Two splayed leg tubes of an ironing board need a tie between them, above the feet. Datum: the midpoint between the tubes on the tie's line.

- Tubes: 25.4 mm steel, wall 0.6 mm, each leaning outward toward the floor at 29.5° from the centreline.
- On the tie's line the tube centres are 121.4 mm apart.
- The tubes are straight below the line and for 17.3 mm above it; there a bend begins.
- The feet are 225 mm below the line, measured along the frame, with centres 376 mm apart. Each takes up to 70 N from the floor.
- The tie lies on one face of the tubes.
- Joined before painting; no crushed or burnt-through tube walls.
- Indoor use with steam.
- 100,000 a year.

Loads are small, so stiffness for little steel and a safe joint to a 0.6 mm wall decide the shape. The brace is a strip of 1.21 mm S355 from a progressive die.

It is 27 mm wide, so its upper edge stays 3.8 mm below the start of the bends. The ends are cut parallel to the tubes and reach 6 mm past their centrelines, which makes the strip 118 mm long on top and 149 mm below. Two ribs, 1.5 mm high, run almost from end to end and stiffen the flat strip. There are two 8 mm square holes between them.

At each end a small ridge, 0.7 mm high, is pressed toward the tube and lies along it. It is a projection for resistance welding: the current and heat gather at the ridge, so the thin tube is not burnt through, and the ridge's direction gives it a line of contact on the round surface.

CAD program (FreeCAD, mm):

```python
"""Heel brace. +y points down toward the feet; z = 0 is the strip's underside, 13.4 mm above the plane of the tubes' centres."""

import math
import FreeCAD as App
import Part
from FreeCAD import Vector

INNER_SPLAY = 29.5
FOOT_Y = 188
BRACE_T, BRACE_W, BRACE_LAP, BRACE_HOLE = 1.21, 27, 6, 8
RIB_Y, RIB_W, RIB_H, RIB_END, BRACE_HOLE_END = 8.75, 1.5, 1.5, 5.5, 42
DIMPLE_L, DIMPLE_W, DIMPLE_H = 7, 1.5, 0.7  # weld projections
BUMP_ROOT = 1  # straight root under each bump, less than BRACE_T
HEEL_BRACE_UP = 225


def tan(degrees):
    return math.tan(math.radians(degrees))


def brace_sizes(up, splay):
    """The corners of a brace that lies up from the feet, its ribs (y, length), and the x of its holes and of its projections."""
    half = FOOT_Y - up * tan(splay) + BRACE_LAP
    corners = [(side * (half + y * tan(splay)), y) for side, y in ((1, -BRACE_W / 2), (1, BRACE_W / 2), (-1, BRACE_W / 2), (-1, -BRACE_W / 2))]
    return corners, [(y, 2 * (half + y * tan(splay) - RIB_END)) for y in (RIB_Y, -RIB_Y)], half - BRACE_HOLE_END, half - BRACE_LAP


def round_corners(solid, radius):
    """Fillet the edges that run along z."""
    edges = [e for e in solid.Edges if abs(e.tangentAt(e.FirstParameter).z) > 0.99]
    return solid.makeFillet(radius, edges)


def bump(length, width, height):
    """A raised rounded rectangle with 45 degree sides, length by width at its top, on a straight root below z = 0."""
    l, w = length + 2 * height, width + 2 * height
    base = Part.makeBox(l, w, height + BUMP_ROOT, Vector(-l / 2, -w / 2, -BUMP_ROOT))
    base = round_corners(base, height + 0.5)
    return base.makeChamfer(height, [e for e in base.Edges if e.CenterOfMass.z > height - 0.01])


up = HEEL_BRACE_UP
splay = INNER_SPLAY

corners, ribs, hole_x, dimple_x = brace_sizes(up, splay)
outline = Part.makePolygon([Vector(x, y, 0) for x, y in corners + corners[:1]])
strip = round_corners(Part.Face(outline).extrude(Vector(0, 0, BRACE_T)), 1.5)
for x in (hole_x, -hole_x):
    hole = Part.makeBox(BRACE_HOLE, BRACE_HOLE, BRACE_T, Vector(x - BRACE_HOLE / 2, -BRACE_HOLE / 2, 0))
    strip = strip.cut(round_corners(hole, 0.5))

# ribs, raised on top and hollow below
for y, length in ribs:
    rib = bump(length, RIB_W, RIB_H).translated(Vector(0, y, 0))
    strip = strip.fuse(rib.translated(Vector(0, 0, BRACE_T))).cut(rib)

# sunk toward the tubes, along them
for side in (1, -1):
    dimple = (
        bump(DIMPLE_L, DIMPLE_W, DIMPLE_H)
        .rotated(Vector(0, 0, 0), Vector(1, 0, 0), 180)
        .rotated(Vector(0, 0, 0), Vector(0, 0, 1), 90 - side * splay)
        .translated(Vector(side * dimple_x, 0, 0))
    )
    strip = strip.fuse(dimple).cut(dimple.translated(Vector(0, 0, BRACE_T)))

result = strip.removeSplitter()
Part.show(result)
```
